A tilting fan stands on a robot's deck on four rubber mounts. This part joins the mounts to the fan's pivots.

Datum: centre line (x), front mounts (y = 0, rearward positive), deck top (z = 0).
- Mounts at x = ±252, y = 0 and x = ±236, y = 450. Threaded bosses on them carry the part at z = 40; M10 studs rise to z = 48.
- Pivot lugs stand on it at x = ±236, y = 405.
- A gas spring's lug stands at x = 342, y = 132; the tilt stay's lug at x = -271, y = 258.
- At the front, the fan dips to this level within 200 mm of the centre line.
- The deck ends at x = ±357. Behind y = 562 a battery is lifted out upwards.
- In a 3 g jolt the stay presses down with 1.7 kN.
- Wet, hot and often hosed down. 40 a year; the lugs are welded steel.

All the supports and lugs can lie on one open loop, so I bend a single 28 × 2 mm tube in S235, which takes the welded lugs.

From each front mount the tube runs out to x = 342 for the gas spring, comes in to x = 236 for the pivots, and crosses over at the back. The front stays open: the ends stop at x = ±234, clear of the dipping fan. All eight bends have a 56 mm radius, twice the diameter, and lie in one plane, so one tool makes them.

The stay's load falls between two mounts, 258 and 192 mm away. That gives 1,700 × 258 × 192 / 450 = 187 N m, or about 190 MPa on this section. It holds under 235 MPa, with little to spare.

The studs end 8 mm above the tube's underside, so four 11 mm holes in the lower wall let them in. They are drilled after bending.

The model, in OpenSCAD:

```openscad
// Base tube, drawn in the robot's coordinates: the front mounts are at y = -610 and the deck's top is at z = 826.

$fn = 128;

TUBE_D = 28;
TUBE_WALL = 2;
TUBE_BEND = 56;
FRAME_HALF = 342;
BASE_Z = 880;
BASE_FRONT = -610;
BASE_END = 234;
BASE_KNEE = -440;
BASE_WAIST = [236, -290];
BASE_BACK = -70;
FEET = [for (s = [-1, 1], p = [[252, BASE_FRONT], [BASE_WAIST.x, -160]]) [s * p.x, p.y]];

// Cylinders along z.
module rod(d, z0, z1, points = [[0, 0]]) {
    for (p = points)
        translate([p.x, p.y, min(z0, z1)])
            cylinder(d = d, h = abs(z1 - z0));
}

function reversed(list) = [for (i = [len(list) - 1 : -1 : 0]) list[i]];

function heading(from, to) = atan2(to.y - from.y, to.x - from.x);

// Straights and arcs through corner points, as [x, y, heading] stations.
function centre_line(corners, radius) =
    let (last = len(corners) - 1)
    [
        [corners[0].x, corners[0].y, heading(corners[0], corners[1])],
        for (i = [1 : last - 1])
            let (
                a = heading(corners[i - 1], corners[i]),
                b = heading(corners[i], corners[i + 1]),
                turn = (b - a + 540) % 360 - 180,
                side = sign(turn),
                setback = radius * tan(abs(turn) / 2),
                start = corners[i] - setback * [cos(a), sin(a)],
                centre = start + side * radius * [-sin(a), cos(a)],
                steps = ceil(abs(turn) / 360 * $fn)
            )
            for (k = [0 : steps])
                let (
                    h = a + turn * k / steps,
                    p = centre + side * radius * [sin(h), -cos(h)]
                )
                [p.x, p.y, h],
        [corners[last].x, corners[last].y, heading(corners[last - 1], corners[last])]
    ];

// Circle of radius r across the path at one station.
function ring(station, r, z) = [
    for (j = [0 : $fn - 1])
        let (a = 360 * j / $fn)
        [
            station.x - r * cos(a) * sin(station.z),
            station.y + r * cos(a) * cos(station.z),
            z + r * sin(a)
        ]
];

// The skin runs along the outside of the tube and back along its bore.
module swept_tube(path, d, wall, z) {
    rings = concat(
        [for (s = path) ring(s, d / 2, z)],
        [for (s = reversed(path)) ring(s, d / 2 - wall, z)]
    );
    count = len(rings);
    polyhedron(
        points = [for (r = rings) each r],
        faces = [
            for (i = [0 : count - 1], j = [0 : $fn - 1])
                let (
                    i0 = i * $fn,
                    i1 = (i + 1) % count * $fn,
                    j1 = (j + 1) % $fn
                )
                each [
                    [i0 + j, i1 + j, i1 + j1],
                    [i0 + j, i1 + j1, i0 + j1]
                ]
        ],
        convexity = 10
    );
}

function both_sides(points) = concat([for (p = points) [-p.x, p.y]], reversed(points));

base_corners = both_sides([
    [BASE_END, BASE_FRONT],
    [FRAME_HALF, BASE_FRONT],
    [FRAME_HALF, BASE_KNEE],
    BASE_WAIST,
    [BASE_WAIST.x, BASE_BACK]
]);

difference() {
    swept_tube(centre_line(base_corners, TUBE_BEND), TUBE_D, TUBE_WALL, BASE_Z);
    rod(11, BASE_Z - TUBE_D, BASE_Z, FEET);  // clears the feet's studs
}
```
